When parked, a crane's hand-held pendant lies on the deck with its keys upward, and this guard keeps elbows and dropped tools off them. From the column's centre (x forward, y left) and the deck's surface, the pendant fills x = −66 to 230 and y = −330 to −246, 50 mm high at its edges and 55 at its keys; its emergency stop, at x = 188 to 214, must stay open from above, and a hand must get in from the right. M5 threads are in the deck at x = −70 and 160, y = −119; the column's collar takes up everything from y = −95 inward, and a hood starts at x = −95. Someone may lean on the edge with 100 N; 30 are made a year.

The guard has to stand on one side only, so it is a sloping roof on a narrow foot: one sheet with one bend. The foot is screwed down between pendant and collar. From there the roof rises outward at 31° to about 120 mm above the deck. This leaves about 65 mm for a hand over the pendant's outer edge, and more than 10 mm at its inner edge.

Along the machine it runs from x = −92 to 185. It covers the keys and ends 3 mm short of the stop button.

A push of 100 N at the edge, 232 mm up the slope, makes 23 N m at the bend. Over all 277 mm of 2 mm sheet that would be about 126 MPa, but only two screws, 17 mm behind the bend, hold the foot down. Each draws on about 44 mm of the bend (its 9.5 mm head and 17 mm to either side), which makes about 400 MPa there, and 304 stainless takes a set from about 210, so a 2 mm shield would stay bent after such a push. The sheet is therefore 4 mm thick: that gives about 100 MPa, or 200 with the whole push on one screw. The screws are M5 × 10, and reach 6 mm below the foot. Stainless needs no paint where hands rub. The four free corners are rounded by 10 mm.

The part in FreeCAD (millimetres):

```python
"""Pendant shield, drawn from the column's centre: x is to the left, y is up from the floor (the deck is at 900) and z is forward."""

import math
import FreeCAD as App
import Part
from FreeCAD import Vector

CLEAR = {3: 3.4, 4: 4.5, 5: 5.5, 6: 6.6, 8: 9, 10: 11, 12: 13.5, 16: 17.5}
TOP = 900
# bent strip: corners of its middle line, thickness, inner radius
SHIELD = [Vector(-109, TOP + 2, 0), Vector(-136, TOP + 2, 0), Vector(-335, 1021, 0)]
SHIELD_THICK, SHIELD_RADIUS = 4, 4
SHIELD_X, SHIELD_SCREWS, SHIELD_Y = (-92, 185), (-70, 160), -119
Y = Vector(0, 1, 0)
Z = Vector(0, 0, 1)


def rounding(before, corner, after, radius):
    """Start, middle and end of the arc that rounds a corner."""
    come, go = (corner - before).normalize(), (after - corner).normalize()
    back = radius * math.tan(come.getAngle(go) / 2)
    middle = corner + (go - come).normalize() * (math.hypot(radius, back) - radius)
    return corner - come * back, middle, corner + go * back


def strip(corners, thick, radius):
    """The section of a bent strip."""
    before, corner, after = corners
    a, m, b = rounding(before, corner, after, radius + thick / 2)
    p = Z.cross((corner - before).normalize())
    q = Z.cross((after - corner).normalize())
    mid = (p + q).normalize()
    sides = []
    for off in (-thick / 2, thick / 2):
        sides.append([before + p * off, a + p * off, m + mid * off, b + q * off, after + q * off])
    one, other = sides
    edges = [
        Part.LineSegment(one[0], one[1]),
        Part.Arc(one[1], one[2], one[3]),
        Part.LineSegment(one[3], one[4]),
        Part.LineSegment(one[4], other[4]),
        Part.LineSegment(other[4], other[3]),
        Part.Arc(other[3], other[2], other[1]),
        Part.LineSegment(other[1], other[0]),
        Part.LineSegment(other[0], one[0]),
    ]
    return Part.Face(Part.Wire([edge.toShape() for edge in edges]))


def free_corners(part, thick):
    return [edge for edge in part.Edges if abs(edge.Length - thick) < 1e-6]


section = strip(SHIELD, SHIELD_THICK, SHIELD_RADIUS).translated(Z * SHIELD_X[0])
part = section.extrude(Z * (SHIELD_X[1] - SHIELD_X[0]))
part = part.makeFillet(10, free_corners(part, SHIELD_THICK))
for x in SHIELD_SCREWS:
    part = part.cut(Part.makeCylinder(CLEAR[5] / 2, 10, Vector(SHIELD_Y, TOP - 5, x), Y))

result = part
Part.show(result)
```
